- Keeps grease inside a worm drive's trough where the shaft leaves through a cast bulkhead.
- Datum: shaft axis.
- Shaft: 10.01 mm, ground, about 160 rpm in both directions.
- Slot in the bulkhead: 22 mm wide, 6 mm along the shaft, floor 10 mm below the axis, open at the top until a flat cover closes it 12 mm above the axis.
- The bulkhead's shaft opening is 14 mm wide and reaches 7 mm below the axis.
- The wiper goes over the shaft's end first; shaft and wiper are then lowered together.
- MoS2 grease, −10 to 60 °C, no pressure.
- 1,000 a year.

At 160 rpm the shaft's surface moves only 5 m/min, and grease needs wiping, not a pressure seal. Felt does that, soaks up lubricant and puts up with a cast slot. One stroke of a steel-rule die cuts outline and hole together.

The piece is a 22.8 mm square, 6 mm thick. It is 0.8 mm over the slot in width and height, so the side walls and the closing cover squeeze it and leave no path round the edge. It laps the bulkhead by 4 mm beside the shaft opening and 3 mm below.

The hole is 9.5 mm, half a millimetre under the shaft, and sits 10 mm above the lower edge to match the slot's floor. The ring stays whole: the wiper can pass over the shaft's end, so it needs no split that could leak.

The part in CadQuery (millimetres):

```python
"""Shaft wiper, drawn about the shaft's axis, which is z here; y is up.

AXLE_Z, WORM_Z, PAD_Z and WIPER_FOOT are heights above the foot of the machine's wheels.
"""

import cadquery as cq


def tip_d(module, teeth, shift):
    return module * teeth + 2 * module * (1 + shift)


AXLE_Z = tip_d(0.8, 95, 0.25) / 2  # the knurled rim of the machine's wheels; its radius is the axle's height
PAD_Z = 86  # the flat cover closes the slot at this height
WIPER_W, WIPER_T, WIPER_FOOT, WIPER_HOLE_D, WIPER_SQUEEZE = 22, 6, 64, 9.5, 0.8
WORM_PITCH_D = 18
WORM_WHEEL_R = 52 * 1 / 2  # teeth * module / 2
WORM_CENTRES = WORM_WHEEL_R + WORM_PITCH_D / 2
WORM_Z = AXLE_Z + WORM_CENTRES

wiper = (
    cq.Workplane("XY")
    .box(WIPER_W + WIPER_SQUEEZE, PAD_Z + WIPER_SQUEEZE - WIPER_FOOT, WIPER_T, centered=(True, False, False))
    .translate((0, WIPER_FOOT - WORM_Z, 0))
    .cut(cq.Workplane("XY").circle(WIPER_HOLE_D / 2).extrude(WIPER_T))
)

result = wiper
```
